We need the panel that closes the left side and back of a portable chiller and lets its warm air out. Measure x back from the case's front, y left from its middle, z up from its floor's underside.

- Chassis: faces at y 93.5 and x 252.5. M3 threads on the side at x 13, z 121; x 46, z 301; x 200, z 10; on the back at y ±60, z 10. Its front top corner slopes at 41° from z 272 to x 65.5.
- Roof: inner face z 338.5. Its left flange has M3 threads at x 110 and 220, z 329.5.
- Right wall: inner face y −93.5, with M3 screws coming through at x 244.5, z 60 and 301. A hose port on its inside reaches back to x 244.5 and up to z 49.
- Two 120 mm fans: centres x 100, z 92 and 213, frames ending at y 89.5, foam gasket outside them.

Up to half of a 350 N handle jerk passes from roof to chassis here. Openings stay under 6 mm wide. The panel is earthed by a lead. Yearly need: 2,000.

One L-shaped panel covers both sides, so there is no joint at the rear left corner. It is 1.5 mm 5052 aluminium, cut, folded and powder coated, with the earth point masked.

The right edge turns forward 15.5 mm inside the right wall, from z 52 up to clear the hose port, and carries clinch nuts for the screws that come through there. A 16 mm flange at the top lies under the roof. The side's front corner is cut to the 41° slope.

Air leaves through 58 slots of 54 × 4.5 mm in two columns in front of the fans. That gives 58 × 238.6 mm² = 138 cm² of opening, and 4.5 mm is below the 6 mm limit. The pitch of 7.9 mm leaves bars 3.4 mm wide.

The handle's share is up to 175 N. Even if one of the two roof screws took it all, the sheet would see 175 / (3 × 1.5) = 39 MPa, so 1.5 mm is enough.

The part in CadQuery (millimetres):

```python
"""Rear cover. Rear and left side with the air outlet. z = 0 lies 6 mm below the floor's underside."""

import math
import cadquery as cq

T, BEND_R = 1.5, 1.5
BEND = T + BEND_R
LENGTH, HALF, BOTTOM, TOP = 254, 95, 6, 346
ROOF = TOP - T
INNER = HALF - T
FLAT = INNER - BEND
SLOPE_DEG, KNEE_Z, BROW_X = 41, 278, 65.5
BROW_Z = KNEE_Z + BROW_X * math.tan(math.radians(SLOPE_DEG))
FLANGE = 16
M3_CLEAR = 3.4
M3_CLINCH = 4.2
SUNK_D = 5.6
CORE_X = 100
CORE_Z = 158.5
SLOT_L, SLOT_W, SLOT_PITCH, SLOT_ROWS, SLOT_COLUMNS = 54, 4.5, 25.4 * 5 / 16, 29, 61.5
REAR_STUD = (70, 75)
FRONT_SCREWS, SCREW_ROW, REAR_SCREW_X = [(13, 127), (46, 307)], 307, 244.5
COVER_TO_REAR = [(REAR_SCREW_X, z) for z in (66, SCREW_ROW)]
SIDE_TO_CHASSIS = [*FRONT_SCREWS, (200, 16)]
REAR_TO_CHASSIS = [(y, 16) for y in (-60, 60)]
REAR_TO_COVER = [(x, TOP - 10.5) for x in (110, 220)]


def folded(plane, corners, start, end):
    """A strip with one square fold, from start to end along the plane's normal; the metal lies left of the line through corners."""
    a, b, c = (cq.Vector(*p) for p in corners)
    u, v = (b - a).normalized(), (c - b).normalized()
    bend_in, bend_out = b - u * BEND, b + v * BEND
    back_a, back_c = a + v * T, c - u * T
    back_in, back_out = bend_in + v * T, bend_out - u * T
    return (
        cq.Workplane(plane)
        .workplane(offset=start)
        .moveTo(a.x, a.y)
        .lineTo(bend_in.x, bend_in.y)
        .tangentArcPoint((bend_out.x, bend_out.y), relative=False)
        .lineTo(c.x, c.y)
        .lineTo(back_c.x, back_c.y)
        .lineTo(back_out.x, back_out.y)
        .tangentArcPoint((back_in.x, back_in.y), relative=False)
        .lineTo(back_a.x, back_a.y)
        .close()
        .extrude(end - start)
    )


def slope_corner():
    return (
        cq.Workplane("XZ")
        .polyline([(0, KNEE_Z), (BROW_X, BROW_Z), (BROW_X, TOP), (0, TOP)])
        .close()
        .extrude(HALF, both=True)
    )


def air_slots():
    return (
        cq.Workplane("XZ", origin=(CORE_X, HALF, CORE_Z))
        .rarray(SLOT_COLUMNS, SLOT_PITCH, 2, SLOT_ROWS)
        .slot2D(SLOT_L, SLOT_W)
        .extrude(T)
    )


part = (
    folded("XY", [(LENGTH, -FLAT), (LENGTH, HALF), (0, HALF)], BOTTOM, TOP - BEND - T)
    .union(folded("XY", [(REAR_SCREW_X - 6, -INNER), (LENGTH, -INNER), (LENGTH, 0)], 58, TOP - BEND - T))
    .union(folded("XZ", [(LENGTH, KNEE_Z), (LENGTH, ROOF), (LENGTH - FLANGE, ROOF)], 5 - FLAT, FLAT - 5))
    .union(
        cq.Workplane("XY", origin=(LENGTH - T / 2, -FLAT, BOTTOM))
        .box(T, 5, 49, centered=(True, True, False))
    )
    .cut(slope_corner())
    .cut(air_slots())
)

# Screws through the left side; this plane's local axes are z, x
part = (
    part.copyWorkplane(cq.Workplane("ZX", origin=(0, HALF, 0)))
    .pushPoints([(z, x) for x, z in SIDE_TO_CHASSIS + REAR_TO_COVER])
    .cskHole(M3_CLEAR, SUNK_D, 90, depth=2 * T)
)

# Screws and earth stud in the rear
part = (
    part.copyWorkplane(cq.Workplane("YZ", origin=(LENGTH, 0, 0)))
    .pushPoints(REAR_TO_CHASSIS)
    .cskHole(M3_CLEAR, SUNK_D, 90, depth=2 * T)
)
part = (
    part.copyWorkplane(cq.Workplane("YZ", origin=(LENGTH, 0, 0)))
    .pushPoints([REAR_STUD])
    .hole(4, 2 * T)
)

# Clinch nuts in the right flange
part = (
    part.copyWorkplane(cq.Workplane("XZ", origin=(0, -INNER, 0)))
    .pushPoints(COVER_TO_REAR)
    .hole(M3_CLINCH, 2 * T)
)

result = part
```
